- Seals a cable cap to the flat top of a motor housing against water jets, and guards the wires where they pass the metal. 30,000 a year.
- Datum: the middle of the cap's front edge, on the housing's top; x across, y to the rear.
- Cap: 20.4 mm wide, 19.5 mm long. It stops on two round feet, 4 mm across, at x ±7.5, y 9.75; the gap under its walls is then 0.8 mm. An M2 screw goes through each foot into the housing, its thread sealed with locking compound. The cap's wall passes round the inner side of each foot, solid to 3.4 mm from the foot's centre, so feet and screws stand outside the seal.
- Slot through the housing wall: 7.4 x 4.4 mm with round ends, centred at x -1.5, y 15.6. The wall is 2.5 to 3 mm thick there, with raw milled edges.
- Three 1.6 mm cores go down this slot side by side.
- An earth tag is screwed to bare metal at x 0, y 9.9. Its eye is 5.5 mm across, on a 6 mm toothed washer; its tail is 3 mm wide and rises 4.5 mm out. The tail must point at 45° to x.

Three jobs meet in one small area, so one moulding does them all. NBR stands oil and splashes, and compression moulding gives sheet and collar in one piece.

The sheet is 1 mm thick. Squeezed to 0.8 mm it seals at 20%, and the cap's feet prevent more. Notches open to the sides let those feet reach the metal.

A collar 3 mm deep hangs into the slot and covers its edges through the whole wall. It is 1 mm thick, which leaves 5.4 x 2.4 mm for three cores that need 4.8 x 1.6 mm.

The earth tag must touch metal, so the sheet has a window there: a 6.4 mm circle with an arm 3.4 mm wide at 45°. The arm holds the tail in its direction while the screw is tightened. The window lies inside the sealed outline, so it opens no path for water.

The model, in build123d:

```python
"""Power gasket."""

from build123d import *

CAP_W = 20.4
CAP_L = 19.5
CAP_SCREW_X = 7.5
CAP_FOOT = 4
GASKET_T = 1
WAYS, WAY_L = ((-1.5, 15.6, 7.4), (0, 12.7, 9.6)), 4.4  # slots for the cores: across, back, width; first this gasket's, then a sister gasket's
BUSH_T, BUSH_L = 1, (3, 5.5)  # the collar that lines the slot: its wall, and its depth in the same order
EARTH_AT = 9.9
TAG_ANGLE = 45
TAG_W = 3
TAG_BEND = 4.5


def notch(radius, z):
    """Two slots, round about the cap's screws and open to the sides."""
    with BuildSketch(Plane.XY.offset(z), mode=Mode.PRIVATE) as slots:
        with Locations((-CAP_SCREW_X - 4, CAP_L / 2), (CAP_SCREW_X + 4, CAP_L / 2)):
            SlotCenterToCenter(8, 2 * radius)
    return slots.sketch


def outlet_gasket(outlet):
    (*way, width), collar = WAYS[outlet], BUSH_L[outlet]
    with BuildPart() as gasket:
        with BuildSketch():
            with Locations((0, CAP_L / 2)):
                RectangleRounded(CAP_W - 0.2, CAP_L - 0.2, 0.6)
        extrude(amount=GASKET_T)
        with BuildSketch(), Locations(tuple(way)):
            SlotOverall(width, WAY_L)
        extrude(amount=-collar, taper=1)
        with BuildSketch(Plane.XY.offset(-collar)), Locations(tuple(way)):
            SlotOverall(width - 2 * BUSH_T, WAY_L - 2 * BUSH_T)
        extrude(amount=collar + GASKET_T, taper=-1, mode=Mode.SUBTRACT)
        extrude(notch(CAP_FOOT / 2 + 0.1, 0), GASKET_T, mode=Mode.SUBTRACT)
    return gasket.part


with BuildPart() as gasket:
    add(outlet_gasket(0))
    with BuildSketch(), Locations(Pos(0, EARTH_AT) * Rot(0, 0, TAG_ANGLE)):
        Circle(3.2)
        RectangleRounded(TAG_BEND + 0.4, TAG_W + 0.4, 0.5, align=(Align.MIN, Align.CENTER))
    extrude(amount=GASKET_T, mode=Mode.SUBTRACT)  # window for the earth tag, which it aims

result = gasket.part
```
